Staff tap a touchscreen on top of a delivery robot, and this front frame holds it; it is wiped often, and 200 are needed a year. Centred on the frame, the screen has a cover glass of 182 × 112 × 2 mm with 4 mm corners, which must lie flush so that dirt finds no edge, and a body behind the glass of 166 × 100 × 5 mm. A band of 1.5 mm steel, 254 × 162 mm outside with 32 mm corners, is welded to the frame's back and carries it; someone leaning on the head pushes with up to 165 N.

A flush glass needs a step in the frame, and bent sheet can't give a sharp one. I start from a laser-cut blank of 4 mm S235, which welds to the band, and mill the rest.

The thickness is shared: 2.13 mm for the glass and its tape, and 1.87 mm for the ledge behind them. A rebate only as deep as the glass leaves no room for the tape: with a transfer tape of 0.13 mm the glass stands 0.13 mm proud, and dirt finds that edge. So I mill the rebate deeper by the tape's thickness. It is 182.8 × 112.8 mm, with a 0.4 mm gap all round the glass. The window through the ledge is 170 × 104 mm, 2 mm clear of the screen's body on each side. The glass then rests on 6 mm of ledge at its sides and 4 mm above and below, enough for a strip of tape.

The outline repeats the band's 254 × 162 mm with 32 mm corners, so the seam can be ground flush. The front edge is rounded to 3 mm for the hands that touch it. While it is milled, the blank is held by the scrap in its window.

The part in build123d (millimetres):

```python
"""Head face."""

from build123d import *

HEAD_W = 254
HEAD_H = 162
HEAD_R = 32
HEAD_EDGE_R = 3
FACE_T = 4
GLASS_W = 182
GLASS_H = 112
GLASS_R = 4
GLASS_T = 2
TAPE_T = 0.13  # transfer tape under the glass
GLASS_GAP, PANEL_GAP = 0.4, 2
PANEL_SIZE = (166, 100, 5)  # the touchscreen's body behind its glass

with BuildPart() as face:
    with BuildSketch():
        RectangleRounded(HEAD_W, HEAD_H, HEAD_R)
    extrude(amount=-FACE_T)
    fillet(face.edges().group_by(Axis.Z)[-1], HEAD_EDGE_R)
    with BuildSketch():  # rebate: the glass lies flush on its tape
        RectangleRounded(GLASS_W + 2 * GLASS_GAP, GLASS_H + 2 * GLASS_GAP, GLASS_R + GLASS_GAP)
    extrude(amount=-GLASS_T - TAPE_T, mode=Mode.SUBTRACT)
    with BuildSketch():
        RectangleRounded(PANEL_SIZE[0] + 2 * PANEL_GAP, PANEL_SIZE[1] + 2 * PANEL_GAP, GLASS_R + GLASS_GAP)
    extrude(amount=-FACE_T, mode=Mode.SUBTRACT)

result = face.part
```
